In a hospital robot's cart, this post joins a 20 mm steel base plate to an 8 mm steel top plate whose underside lies 746 mm higher, and it carries a bone-motion sensor on its outer side. The sensor weighs about 2 kg and hangs 187 mm out from the post's face, on two M5 screws that arrive 637 and 697 mm above the base plate through spacers 16 mm across; up to 400 N can also come down from the top plate. The cart is used indoors and wiped down, and 60 posts are needed a year.

The loads are small. The sensor pulls on the upper screw with 2 × 9.81 × 187 / 60 = 61 N, and 400 N over a 636 mm² section is under 1 N/mm². The spacers and the threads set the size.

I take 40 × 40 × 5 box section in S235, which welds to both plates, sawn to 746 mm. Its corners are rounded at 10 mm, which leaves a flat 20 mm wide for the 16 mm spacers. A 30 mm section with the same corners would leave only 10.

The 5 mm wall gives an M5 thread six turns, so no nut is needed inside a tube that is closed at both ends. The two holes go through the outer wall only, at 637 and 697 mm. They also let hot air out while the ends are welded.

The part in CadQuery (millimetres):

```python
"""Front post."""

import cadquery as cq

CHASSIS_Z, CHASSIS_T = 128, 20
FLOOR_Z = CHASSIS_Z + CHASSIS_T
TOP_Z = 894
POST, POST_WALL, POST_HEIGHT = 40, 5, TOP_Z - FLOOR_Z
POD_BOLT_Z = (785, 845)


def box_tube(size, wall, length):
    """Steel box section along z, with corners of twice the wall."""
    x, y = size
    outer = cq.Workplane("XY").rect(x, y).extrude(length).edges("|Z").fillet(2 * wall)
    bore = cq.Workplane("XY").rect(x - 2 * wall, y - 2 * wall).extrude(length).edges("|Z").fillet(wall)
    return outer.cut(bore)


pod_bolts = (
    cq.Workplane("YZ", origin=(POST / 2, 0, 0))
    .pushPoints([(0, z - FLOOR_Z) for z in POD_BOLT_Z])
    .circle(5 / 2)
    .extrude(-POST_WALL)
)

result = box_tube((POST, POST), POST_WALL, POST_HEIGHT).cut(pod_bolts)
```
